- A short post in the camera rack of a kiln robot. It joins a lower bar to a cross bar above it.
- The two bars are 40 mm square slotted aluminium, with 190 mm between their facing sides.
- An M8 screw comes through each bar, on the post's centre line, and reaches 22 mm beyond the bar.
- An air valve of 260 g sits on one side of the post, 40 mm above the lower bar, held by one M6 screw. Its height should be adjustable.
- The rack shakes with a hammer at 10 to 20 Hz.
- Six a year.

With six a year and slotted bars on both ends, the same 40 mm profile in 6063-T6 is the obvious stock: its faces line up with the bars, and its slot takes the valve's nut at any height. A plain square bar would need a drilled and tapped hole at one fixed place.

The piece is sawn to 190 mm, square at both ends, because the end faces carry the clamping force and set the angle of the joint.

Both ends are tapped M8 in the core, 24 mm deep, 2 mm more than the screws reach. So the screws pull the bars straight on to the end faces. Corner brackets would take up the slots and could slip under the shaking.

The model, in FreeCAD:

```python
"""Upright."""

import FreeCAD as App
import Part
from FreeCAD import Vector

Z = Vector(0, 0, 1)


def both(points):
    """The points and their mirror images across x = 0."""
    return [*points, *((-x, *rest) for x, *rest in reversed(points))]


PROFILE, PROFILE_SLOT, PROFILE_LIP, PROFILE_CORE = 40, 8.2, 4.5, 6.8  # 40 mm profile with 8 mm slots
PROFILE_ROOM = [(10, 15.5), (10, 12.5), (5.3, 7.8)]
POST_Z = (-680, -8)
CROSS_BARS = (-430, -310, -270)
SILL_Z = POST_Z[0] + PROFILE / 2
END_THREAD = 24


def profile_bar(length):
    half, lip = PROFILE / 2, PROFILE / 2 - PROFILE_LIP
    body = Part.makeBox(PROFILE, PROFILE, length, Vector(-half, -half, 0))
    body = body.makeFillet(3, [e for e in body.Edges if e.BoundBox.ZLength > length / 2])
    corners = both([(PROFILE_SLOT / 2, half + 1), (PROFILE_SLOT / 2, lip), *PROFILE_ROOM])
    points = [Vector(x, y, 0) for x, y in corners]
    slot = Part.Face(Part.makePolygon(points + points[:1])).extrude(Z * length)
    for k in range(4):
        body = body.cut(slot.rotated(Vector(0, 0, 0), Z, 90 * k))
    return body.cut(Part.makeCylinder(PROFILE_CORE / 2, length))


UPRIGHT_L = CROSS_BARS[0] - SILL_Z - PROFILE
tapped_ends = (0, UPRIGHT_L)

bar = profile_bar(UPRIGHT_L)
for z in tapped_ends:
    bar = bar.cut(Part.makeCylinder(8 / 2, END_THREAD, Vector(0, 0, z), -Z if z else Z))

result = bar
Part.show(result)
```
